- The non-turning half of a drone's swashplate: three servos lift it 8 mm and tilt it 8° each way.
- Datum: centre of the ball it tilts on, z up.
- Ball: acetal, 43.8 mm, sliding on a 35 mm neck that has a 37.5 mm collar below the ball. A 58 mm socket ring closes over it from z = 0, with M2.5 screws at radius 24.8 and 0°, 120°, 240°.
- Bearing: 55 × 68 × 7 mm, z = -7 to 0.
- Servo links: balls at radius 54, z = -14, at 60°, 180°, 300°; M3 studs lie tangentially, seating 6 mm from the ball's centre.
- Guide pin: 4 mm, radial at 0°, z = -14, inner end at radius 42.
- Turning screw heads reach down to z = -8.7, out to radius 40.
- Peak load: 167 N per link.
- 50 a year.

Everything here hangs on one ball centre, so socket, bearing seat and arms belong in one piece. It is 7075-T6, turned and then milled.

The lower half of the socket is a 44 mm sphere from z = -0.2 to -5.6, which leaves the acetal ball 0.2 mm of play for temperature. Below that the opening flares to 47.6 mm. A straight opening would strike the 37.5 mm collar at 8° of tilt; the flare leaves about 1.6 mm.

The bearing's inner ring sits on a 55 mm seat against a 58 mm shoulder, and the socket ring clamps it from above. A 7 mm bearing ring may be up to 0.15 mm narrower, and on a seat 7 mm high the socket ring would land on this piece first and leave the bearing that much loose. The seat's top therefore lies at z = -0.2, so that the bearing stands 0.05 to 0.2 mm proud and takes the clamp. The socket's lower half is centred there too: the narrowest ring lets the socket ring down by 0.15 mm, which would otherwise cost the ball about 0.04 mm of its play. The M2.5 threads stand in the 5.5 mm wall between ball and bearing.

The arms are 7 mm wide and 8 mm high, with their tops at z = -10, 1.3 mm under the turning screw heads. At a servo's peak, 167 N × 24.5 mm / 75 mm³ gives 55 MPa of bending at the root.

The part in build123d (millimetres):

```python
"""Swash fixed ring."""

import math
from build123d import *

LEAD_IN = 0.5
PITCHES = {2.5: 0.45, 3: 0.5, 4: 0.7, 5: 0.8, 6: 1.0}
STUD_NECK = 6
SWASH_BALL_D = 44
SOCKET_HALF = 5.5
SWASH_BEARING = (55, 68, 7)  # 6711
BEARING_PROUD = 0.2  # over the seat's top, so that a ring 0.15 mm narrower still takes the clamp
SWASH_CAP_D = 58
SWASH_SCREW_R = 24.8
FIXED_D, FIXED_T, SERVO_BALL_DROP, SERVO_BALL_R, FIXED_ARM_W = 62, 8, 14, 54, 7
GUIDE_PIN_D = 4
GUIDE_BOSS_R = 52
GUIDE_PIN_R = 42
SERVO_AZ = 60


def polar(r, angle):
    return r * math.cos(math.radians(angle)), r * math.sin(math.radians(angle))


def around(r, count, start=0, z=0):
    return [Pos(*polar(r, start + 360 * k / count), z) for k in range(count)]


def outward(r, angle, z=0, aside=0):
    """A place on a round piece's side, with its z pointing away from the axis."""
    return Rot(0, 0, angle) * Pos(r, aside, z) * Rot(0, 90, 0)


def turned(*outline):
    """The half section of a round piece, through (diameter, z) or (diameter, z, chamfer)."""
    points, flat = [], [Vector(c[0] / 2, c[1]) for c in outline]
    for k, corner in enumerate(outline):
        here, sides = flat[k], (flat[k - 1], flat[(k + 1) % len(flat)])
        points += [here + (side - here).normalized() * corner[2] for side in sides] if len(corner) > 2 else [here]
    with BuildSketch(Plane.XZ) as half:
        Polygon(*points, align=None)
    return half.sketch


def drill(d, depth, blind_thread=False):
    """A hole down from its place. A blind thread has its tap drill three pitches deeper."""
    add(Solid.make_cylinder(d / 2, depth + 1, Plane((0, 0, -depth))), mode=Mode.SUBTRACT)
    if blind_thread:
        add(Solid.make_cylinder((d - PITCHES[d]) / 2, depth, Plane((0, 0, -depth - 3 * PITCHES[d]))), mode=Mode.SUBTRACT)


def round_inside(sketch, radius):
    """The inside corners of an outline, rounded for the cutter."""
    face = sketch.faces()[0]
    ring = lambda v: [Vector(v) + Vector(*polar(0.05, a)) for a in range(7, 360, 24)]
    return fillet([v for v in face.outer_wire().vertices() if sum(map(face.is_inside, ring(v))) > 8], radius)


ALONG_Y = Rot(-90, 0, 0)
SERVO_STATIONS = [Rot(0, 0, SERVO_AZ + a) for a in (0, 120, 240)]
SWASH_SCREWS = around(SWASH_SCREW_R, 3)
SOCKET_MOUTH = 2 * math.sqrt((SWASH_BALL_D / 2) ** 2 - SOCKET_HALF**2)

bottom, seat = -SERVO_BALL_DROP - FIXED_T / 2, SWASH_BEARING[0]
with BuildPart() as ring:
    with BuildSketch(Plane.XY.offset(bottom)) as plan:
        Circle(FIXED_D / 2)
        with Locations(*[station * Pos(0, STUD_NECK) for station in SERVO_STATIONS]):
            Rectangle(SERVO_BALL_R + 4, FIXED_ARM_W, align=(Align.MIN, Align.MIN))
        Rectangle(GUIDE_BOSS_R, FIXED_T, align=(Align.MIN, Align.CENTER))
        round_inside(plan.sketch_local, 4.5)
    extrude(amount=FIXED_T)
    revolve(turned((0, bottom), (SWASH_CAP_D, bottom), (SWASH_CAP_D, -SWASH_BEARING[2]), (seat, -SWASH_BEARING[2]), (seat, -BEARING_PROUD, LEAD_IN), (0, -BEARING_PROUD)), Axis.Z)
    revolve(turned((0, bottom), (SOCKET_MOUTH + 5, bottom), (SOCKET_MOUTH, -SOCKET_HALF), (0, -SOCKET_HALF)), Axis.Z, mode=Mode.SUBTRACT)
    with Locations((0, 0, -BEARING_PROUD)):  # as low as the top, so that the ball keeps its play under a narrow ring
        Sphere(SWASH_BALL_D / 2, mode=Mode.SUBTRACT)
    with Locations(*SWASH_SCREWS):
        drill(2.5, 5.5, blind_thread=True)
    with Locations(*[station * Pos(SERVO_BALL_R, STUD_NECK + FIXED_ARM_W, -SERVO_BALL_DROP) * ALONG_Y for station in SERVO_STATIONS]):
        drill(3, FIXED_ARM_W)
    with Locations(outward(GUIDE_BOSS_R, 0, -SERVO_BALL_DROP)):
        drill(GUIDE_PIN_D, GUIDE_BOSS_R - GUIDE_PIN_R + 1)

result = ring.part
```
